- Inlet valve body of a reagent dispenser. It connects the suction tube to the pump, carries the inlet ball's seat and unscrews for cleaning.
- Depths count from the flat floor of the pump's port, where the body must seal without a gasket. The port is Ø11 for 2 mm, then tapped M12 × 1 to its mouth at 9.5 mm.
- Inside go a ball cage, Ø8, up to 6.2 mm from the floor, and behind it a glass seat, Ø8 × 3.5 mm. Both are pressed in from the floor's side.
- The suction tube, Ø6 with a Ø4.8 bore, is pushed on from below and must not draw air.
- The passage to the seat should be at least Ø2.4.
- It hangs in a Ø30 bottle neck.
- With the outlet blocked, 1.9 MPa acts on the sealed end.
- Concentrated acids, alkalis, solvents; 121 °C autoclave.
- 20,000 a year.

Every face here meets concentrated reagent, so I mould the body in PFA, which is also soft enough to seal on a flat floor without a ring.

The nose is Ø10.6 and clears the port's plain part. Its end face, about 1 mm wide, is the seal. The hexagon, 13 mm across flats, starts 10.5 mm from the floor and stays 1 mm clear of the port's mouth, so tightening loads only the nose. Six millimetres of thread engage. A blocked outlet pushes with at most 1.9·π·10.6²/4 = 168 N.

A Ø7.92 socket, 9.7 mm deep, grips seat and cage with 0.08 mm of press. A short flare at its mouth leads them in.

Below the hexagon an 11 mm nipple takes the tube. Its stem is Ø5 and its barb Ø5.3, or 1.1 times the tube's bore. The passage tapers from Ø2.8 to Ø2.4 so that its core pulls out. An unsplit insert forms the sealing face and an unsplit sleeve the nipple, so no parting line crosses the face or the barb's crest. The core is drawn first; then the barb, only 0.15 mm proud of its stem, gives way and strips out of the sleeve.

CAD program (FreeCAD, mm):

```python
"""Filling valve. Its nose seals on the port's floor."""

import FreeCAD as App
import Part
from FreeCAD import Vector
from math import cos, radians, sin, tan

PRESS = 0.08  # on the diameter, for what is machined, or also clamped, barbed, keyed or welded
SEAL = 0.2  # on the diameter, for the filling tubes, which seal by their fit alone
DRAFT_ANGLE = 0.7
DRAFT = tan(radians(DRAFT_ANGLE))
PORT_D = 12
SEAT_D = 8
SEAT_H = 3.5
CAGE_H = 6.2
NOSE_D = 10.6
NOSE_L = 3.5
THREAD_END = 10.5
INLET_AF = 13
NIPPLE_FROM, NIPPLE_TO, NIPPLE_BORE, OLIVE_D = 14, 25, 2.8, 5.3
FILL_BORE = 4.8


def turned(*corners):
    """A solid round z from (radius, z) corners."""
    points = [Vector(r, 0, z) for r, z in corners]
    outline = Part.Face(Part.makePolygon(points + points[:1]))
    return outline.revolve(Vector(0, 0, 0), Vector(0, 0, 1), 360)


def rod(d, start, end):
    return Part.makeCylinder(d / 2, abs(end - start), Vector(0, 0, min(start, end)))


def peg(d, root, tip):
    """A round pin or core with draft, d across at its root."""
    return turned((0, root), (d / 2, root), (d / 2 - DRAFT * abs(tip - root), tip), (0, tip))


def valve_nose(face):
    return [(0, face), (NOSE_D / 2, face), (NOSE_D / 2, NOSE_L - 0.7), (PORT_D / 2, NOSE_L)]


floor, seat, stem, olive = CAGE_H + SEAT_H, (SEAT_D - PRESS) / 2, (FILL_BORE + SEAL) / 2, OLIVE_D / 2

corner_r = INLET_AF / 2 / cos(radians(30))
corners = [Vector(corner_r * cos(radians(a)), corner_r * sin(radians(a)), THREAD_END) for a in range(30, 390, 60)]
valve = Part.Face(Part.makePolygon(corners + corners[:1])).extrude(Vector(0, 0, NIPPLE_FROM - THREAD_END))
valve = valve.common(rod(INLET_AF + 1.5, 0, NIPPLE_TO))
valve = valve.fuse(turned(*valve_nose(0), (PORT_D / 2, THREAD_END), (stem, THREAD_END + 1), (stem, NIPPLE_TO - 5),
                          (olive, NIPPLE_TO - 4), (olive, NIPPLE_TO - 3), (stem - 0.3, NIPPLE_TO), (0, NIPPLE_TO)))
valve = valve.cut(turned((0, 0), (seat + 0.3, 0), (seat, 0.5), (seat, floor), (0, floor)))
valve = valve.cut(peg(NIPPLE_BORE, NIPPLE_TO, floor))

result = valve.removeSplitter()
Part.show(result)
```
